A floor robot's floating front bumper rests on a chassis ledge, and this part, fixed under the bumper, keeps it from lifting off and ends its travel of 4 mm astern and 2 mm to each side. Measured from the robot's centre at floor level, x ahead, the ledge lies between z = 21.5 and 24; the bumper's four bosses pass through it and end at z = 21.2, at (167.2, ±28.0) and (99.6, ±137.1), with pilots for 2.2 mm screws whose heads are 4.2 across and 1.8 high, while two V-shaped windows in the ledge, made for 4 mm pins, have their rest position at (138.2, ±86.4). The space between radii 157 and 174 is free, nothing may hang below z = 18, bumper and strip may differ in shrinkage by almost 1 mm, the stop must take a 3.7 kg robot at 0.26 m/s, and 150,000 are needed a year.

One flat arc ties the four bosses together and carries two pins: radius 160.5 to 173, reaching 57 degrees to each side, 3 degrees past the outer screws. It is moulded in ABS, with the pins in one piece.

Its top lies at z = 21.2 against the bosses, which leaves 0.3 mm of play under the ledge, so the bumper slides freely. The plate is 2.2 mm thick. The pins are 4 mm across and 2.6 mm high. A stop from full speed brings them 0.5 x 3.7 x 0.26² = 0.13 J, which is to be tested.

The screw heads sit in 4.6 mm recesses, 1 mm deep. That leaves 1.2 mm of plastic under each head, and the heads end at z = 18.2, just above the limit.

The two inner holes are round and locate the strip. The outer two are slots, 1.2 mm longer than wide and pointing to the middle of the inner pair, so a difference in shrinkage doesn't strain the bumper.

The part in CadQuery (millimetres):

```python
"""Bumper strip."""

import math
import cadquery as cq

SIDES = 1, -1  # left, right
DRAFT = 0.6
PLATE = 2.5
PLAY = 0.3
BIG, SMALL = 2.9, 2.2  # thread-forming screws
CLEAR = {BIG: 3.3, SMALL: 2.5}
SLOT = 1.2  # by so much a slotted hole is longer than wide: it takes up the scatter in shrinkage between two large mouldings
HEM_Z = 19
STRIP_ARC = 57
STRIP_R = (160.5, 173)
STRIP_SCREW_R = 169.5
STRIP_ANGLES = (9.5, 54)
STRIP_PIN_R, STRIP_PIN_ANGLE, STRIP_PIN_D, STRIP_SINK = 163, 32, 4, 1
LEDGE_Z = 21.5
LEDGE_TOP = LEDGE_Z + PLATE


def polar(r, angle):
    return r * math.cos(math.radians(angle)), r * math.sin(math.radians(angle))


def slots(places, d, z0, z1, centre=(0, 0)):
    """Slots d wide that point to the centre, which they locate however the piece has shrunk."""
    tools = cq.Workplane("XY", origin=(0, 0, z0))
    for x, y in places:
        angle = math.degrees(math.atan2(y - centre[1], x - centre[0]))
        tools = tools.union(cq.Workplane("XY", origin=(x, y, z0)).slot2D(d + SLOT, d, angle).extrude(z1 - z0))
    return tools


def posts(places, d, top, foot):
    """Round posts, d across at their free end."""
    height = top - foot
    foot_r = d / 2 + height * math.tan(math.radians(DRAFT))
    return cq.Workplane("XY", origin=(0, 0, foot)).pushPoints(places).circle(foot_r).extrude(height, taper=DRAFT)


STRIP_SCREWS = [polar(STRIP_SCREW_R, s * a) for a in STRIP_ANGLES for s in SIDES]
STRIP_PINS = [polar(STRIP_PIN_R, s * STRIP_PIN_ANGLE) for s in SIDES]

top = LEDGE_Z - PLAY
r0, r1 = STRIP_R
strip = (
    cq.Workplane("XY", origin=(0, 0, HEM_Z))
    .moveTo(*polar(r0, -STRIP_ARC))
    .threePointArc((r0, 0), polar(r0, STRIP_ARC))
    .lineTo(*polar(r1, STRIP_ARC))
    .threePointArc((r1, 0), polar(r1, -STRIP_ARC))
    .close()
    .extrude(top - HEM_Z)
)
for d, z in (CLEAR[SMALL], top), (4.6, HEM_Z + STRIP_SINK):  # the heads are sunk to clear a step of 18
    holes = cq.Workplane("XY", origin=(0, 0, HEM_Z)).pushPoints(STRIP_SCREWS[:2]).circle(d / 2).extrude(z - HEM_Z)
    strip = strip.cut(holes).cut(slots(STRIP_SCREWS[2:], d, HEM_Z, z, (STRIP_SCREWS[0][0], 0)))
strip = strip.union(posts(STRIP_PINS, STRIP_PIN_D, LEDGE_TOP - 0.2, top))

result = strip
```
